The rotor of a 4,800 rpm servo motor is built on this part. Stations are from the motor's mounting face, positive toward the output.

- Output: 12.7 mm (+0/-0.03) to +31.5; keyway 4 wide, 25 long, floor 10.2 from the far side.
- Front bearing: bore 15, from -14 to -3, inner land 21.4. Rear bearing: bore 10, from -170.8 to -161.8. Both are kept by circlips.
- Stack of punched sheets: bore 15, up to 0.07 over size, from -118 to -34; behind it a reamed 15 mm ring.
- An insulating sleeve of 19.2 mm bore fits over the shaft between stack and front bearing.
- Commutator: bore 13, front end at -138.3.
- Encoder: 6.34 mm shaft to -191.8; its hub stops on a shoulder at -173.3.
- Peak load: 6 N m, and 550 N of belt pull at +19.

2,000 are needed each year.

Every piece has to pass on from one end or the other, so the diameters fall both ways from one 19 mm collar. The collar is the stop for the stack on one side and for the front bearing on the other, and it fits inside the insulating sleeve.

Where the 12.69 mm output begins, at -0.5, the belt bends the shaft with 550 x 19.5 N mm. On 201 mm³ that is 53 MPa, plus 15 MPa of torsion, which C45 bears without hardening.

The sheets' bore varies too much for a ground press fit. A straight knurl, 78 mm long and rolled to 15.1 to 15.2 mm, bites into it, and a 3 mm ground land of 15.04 at each end centres the stack. The shaft is turned from both ends, then ground between centres on the other seats, so that bearings, commutator and encoder run true to each other.

The model, in build123d:

```python
"""Shaft. z is the station."""

from math import cos, radians, sin, tan
from build123d import *

BODY_L = 173.8
FLANGE_L = 14
FRONT_BEARING, REAR_BEARING = (15, 35, 11, 21.4), (10, 30, 9, 16.4)  # 6202-ZZ, 6200-ZZ
FRONT_CLIP, REAR_CLIP = (14.3, 2.2, 3.6), (9.6, 1.8, 3.3)  # DIN 471: groove, width of the back, lug
CLIP_GROOVE_W = 1.1
BELL_SHOULDER = 3
FRONT_BEARING_S = -FLANGE_L
WAVE_S = FRONT_BEARING_S + FRONT_BEARING[2]
REAR_BEARING_S = -BODY_L + BELL_SHOULDER
OUTPUT_D, OUTPUT_L = 12.69, 31.5  # 1/2 inch, +0/-0.03
STUB_D, STUB_L = 6.34, 18  # 1/4 inch encoder shaft
KEY_W, KEYWAY_L, KEYWAY_FLOOR = 4, 25, 10.2
COLLAR_D, COLLAR_L = 19, 20  # the front bearing's shoulder, and the stack's
CORE_BORE, COMMUTATOR_BORE = 15, 13
SEAT_FIT, JOURNAL_FIT, SHAFT_CHAMFER = 0.04, 0.01, 0.4  # plain ground seats for the commutator, the stack's ring and the stack's two ends
KNURL_LAND = 3
KNURL_D = CORE_BORE + 0.1
CENTRE_D, STUB_CENTRE_D = 4, 2.5  # 60 degree centre holes
JOURNAL_END = 2.5  # each journal runs on past its bearing, for the circlip
SHEET_T = 0.5
SHEETS = 168
CORE_L = SHEETS * SHEET_T
CORE_FRONT_S = FRONT_BEARING_S - COLLAR_L
CORE_REAR_S = CORE_FRONT_S - CORE_L
BAR_L = 19
BAR_S = -158.3
COMMUTATOR_RIM = 1
COMMUTATOR_FRONT_S = BAR_S + BAR_L + COMMUTATOR_RIM
UP = (Align.CENTER, Align.CENTER, Align.MIN)


def slope(length, angle):
    return length * tan(radians(angle))


def polar(r, angle):
    return r * cos(radians(angle)), r * sin(radians(angle))


def outline(points, plane=Plane.XY):
    """A polygon; a third number rounds that corner."""
    with BuildSketch() as sketch:
        with BuildLine():
            Polyline([p[:2] for p in points], close=True)
        make_face()
        for x, y, *radius in points:
            if radius:
                fillet(sketch.vertices().sort_by_distance((x, y, 0))[0], radius[0])
    return plane * sketch.sketch


def half_section(points):
    """(radius, height) points, to revolve about Z."""
    return outline(points, Plane.XZ)


def radial_plane(angle, r, z):
    """Square to the radius at that angle, looking outward; its X runs toward the encoder."""
    return Plane((*polar(r, angle), z), x_dir=(0, 0, -1), z_dir=(*polar(1, angle), 0))


FRONT_GROOVE_S, REAR_GROOVE_S = WAVE_S, REAR_BEARING_S - CLIP_GROOVE_W
SHAFT_END_S = -BODY_L - STUB_L
KNURL_REAR_S, KNURL_FRONT_S = CORE_REAR_S + KNURL_LAND, CORE_FRONT_S - KNURL_LAND
SHAFT_STEPS = [  # diameter, rear station, front station
    (STUB_D, SHAFT_END_S, REAR_BEARING_S - JOURNAL_END),
    (REAR_BEARING[0] + JOURNAL_FIT, REAR_BEARING_S - JOURNAL_END, REAR_BEARING_S + REAR_BEARING[2]),
    (COMMUTATOR_BORE + SEAT_FIT, REAR_BEARING_S + REAR_BEARING[2], COMMUTATOR_FRONT_S),
    (CORE_BORE + SEAT_FIT, COMMUTATOR_FRONT_S, CORE_FRONT_S),
    (COLLAR_D, CORE_FRONT_S, FRONT_BEARING_S),
    (FRONT_BEARING[0] + JOURNAL_FIT, FRONT_BEARING_S, WAVE_S + JOURNAL_END),
    (OUTPUT_D, WAVE_S + JOURNAL_END, OUTPUT_L),
]


def shaft_contour():
    """(radius, station) from the rear end to the front; each step has a lead-in on its free side."""
    points, c = [], SHAFT_CHAMFER
    for d, rear, front in SHAFT_STEPS:
        points += [(d / 2 - c, rear), (d / 2, rear + c)] if rear < FRONT_BEARING_S else [(d / 2, rear)]
        points += [(d / 2, front - c), (d / 2 - c, front)] if front >= FRONT_BEARING_S else [(d / 2, front)]
    return points


with BuildPart() as shaft:
    revolve(half_section([(0, SHAFT_END_S + slope(STUB_CENTRE_D / 2, 60)), (STUB_CENTRE_D / 2, SHAFT_END_S), *shaft_contour(),
                          (CENTRE_D / 2, OUTPUT_L), (0, OUTPUT_L - slope(CENTRE_D / 2, 60))]), Axis.Z)
    with Locations((0, 0, KNURL_REAR_S)):
        Cylinder(KNURL_D / 2, KNURL_FRONT_S - KNURL_REAR_S, align=UP)
    for groove_d, s in ((FRONT_CLIP[0], FRONT_GROOVE_S), (REAR_CLIP[0], REAR_GROOVE_S)):
        revolve(half_section([(groove_d / 2, s), (COLLAR_D / 2, s), (COLLAR_D / 2, s + CLIP_GROOVE_W), (groove_d / 2, s + CLIP_GROOVE_W)]), Axis.Z, mode=Mode.SUBTRACT)
    with BuildSketch(radial_plane(90, KEYWAY_FLOOR - OUTPUT_D / 2, OUTPUT_L)):
        SlotOverall(2 * KEYWAY_L, KEY_W)
    extrude(amount=KEY_W, mode=Mode.SUBTRACT)

result = shaft.part
```
